- Ties the front and rear halves of a plastic fairing together at their rounded shoulders, from inside.
- The fairing is 3 mm thick. Inside, the shoulder is a round of 45 mm radius that runs straight across the seam.
- The seam is 0.5 mm wide. One M4 × 8 screw enters from outside on each side of it, 12 mm from its middle, through a 5 mm hole.
- Nobody can reach inside once the second half is on.
- Load: only wind and vibration; the halves must stay level with each other.
- 80 a year. Outdoors.

Because the inside can't be reached, the tab must hold its own threads. It is screwed to one half first, and the other half then slides over it.

An M4 × 8 screw through 3 mm of plastic leaves 5 mm of thread. The tab is 6 mm thick, so the screw is fully used and its tip stays inside. Threads in 6061 aluminium survive repeated removal better than threads in plastic would.

The top is milled to the shoulder's 45 mm radius. On a flat strip 12 mm wide the fairing would touch only the two edges, with a 0.4 mm hollow under the screws, and tightening would dent it. The underside stays flat for the vice.

At 44 mm long, the tab reaches 10 mm past each screw, which keeps the two edges level.

The part in build123d (millimetres):

```python
"""Shoulder tab."""

import math
from build123d import *

SKIN = 3
SHOULDER_R = 48
SEAM_SCREW_Y = 12
STRIP_T = 5
HANGING = (Align.CENTER, Align.CENTER, Align.MAX)


def sin(angle):
    return math.sin(math.radians(angle))


def cos(angle):
    return math.cos(math.radians(angle))


def polar(radius, angle, z=0):
    return Vector(radius * cos(angle), radius * sin(angle), z)


def frame(origin, z_dir=(0, 0, 1), x_dir=None):
    return Plane(origin, x_dir=x_dir, z_dir=z_dir).location


def circle_of(radius, count, z=0, start=0):
    return [Pos(polar(radius, start + 360 * k / count, z)) for k in range(count)]


ALONG_X = frame((0, 0, 0), (1, 0, 0), (0, 1, 0))


def holes(d, depth, places):
    """Holes into the part being built, down each place's z."""
    with Locations(*places):
        Cylinder(d / 2, depth, align=HANGING, mode=Mode.SUBTRACT)


radius = SHOULDER_R - SKIN
with BuildPart() as tab:
    Box(44, 12, STRIP_T + 1, align=HANGING)
    with Locations(Pos(0, 0, -radius) * ALONG_X):
        Cylinder(radius, 44, rotation=(0, 0, -90), mode=Mode.INTERSECT)
    holes(4, STRIP_T + 1, circle_of(SEAM_SCREW_Y, 2))

result = tab.part
```
